- Adds weight low in the chassis of a barn robot, for grip. Four pieces, two stacked on each side, must add at least 20 kg in all.
- Datum: the vertical axis of the turning drum that surrounds the chassis; x sideways, y to the rear.
- They lie on a flat base plate of 490 mm radius. It has M12 threads at x 405, y 165 and at x 322, y 295, and the same mirrored on the other side.
- Neighbours: a frame plate up to x 283; a wheel well and a bearing plate up to y 40; the drum's inner hoop at 498 mm radius.
- Fitted from the side by hand, under a deck about 220 mm above the base plate.
- Load: own weight and floor shocks. Damp, acid surroundings.
- 1,000 a year.

Weight per euro is all that counts, so this is plain S235 plate, 19.05 mm thick, laser-cut and powder coated.

The outline fills the free corner behind the wheel. Straight edges at x 294 and y 58 stay 11 and 18 mm off the frame plate and the bearing plate. An arc of 482 mm radius keeps 16 mm from the turning hoop. The corners are rounded by 8 mm for the hands that slide it in.

The area is about 38,900 mm², so a plate weighs 38,900 × 19.05 × 7.85 × 10⁻⁶ = 5.8 kg. Four make 23 kg, and one person can place each at arm's length.

Two 14 mm holes clear the M12 bolts. The plate has no front or back, so turning it over makes the right-hand piece.

The model, in FreeCAD:

```python
"""Ballast plate."""

import FreeCAD as App
import Part
from FreeCAD import Vector

PLATE_19 = 19.05
BALLAST_X = 294
BALLAST_Y = 58
BALLAST_R = 482
BALLAST_BOLTS = [(405, 165), (322, 295)]


def holes(points, d):
    """Round holes through the plate."""
    return [Part.makeCylinder(d / 2, PLATE_19, Vector(x, y, -PLATE_19 / 2)) for x, y in points]


disc = Part.makeCylinder(BALLAST_R, PLATE_19, Vector(0, 0, -PLATE_19 / 2))
corner = Part.makeBox(BALLAST_R, BALLAST_R, PLATE_19, Vector(BALLAST_X, BALLAST_Y, -PLATE_19 / 2))
plate = disc.common(corner)
upright = [e for e in plate.Edges if abs(e.BoundBox.ZLength - PLATE_19) < 0.01]
plate = plate.makeFillet(8, upright)
plate = plate.cut(holes(BALLAST_BOLTS, 14))

result = plate
Part.show(result)
```
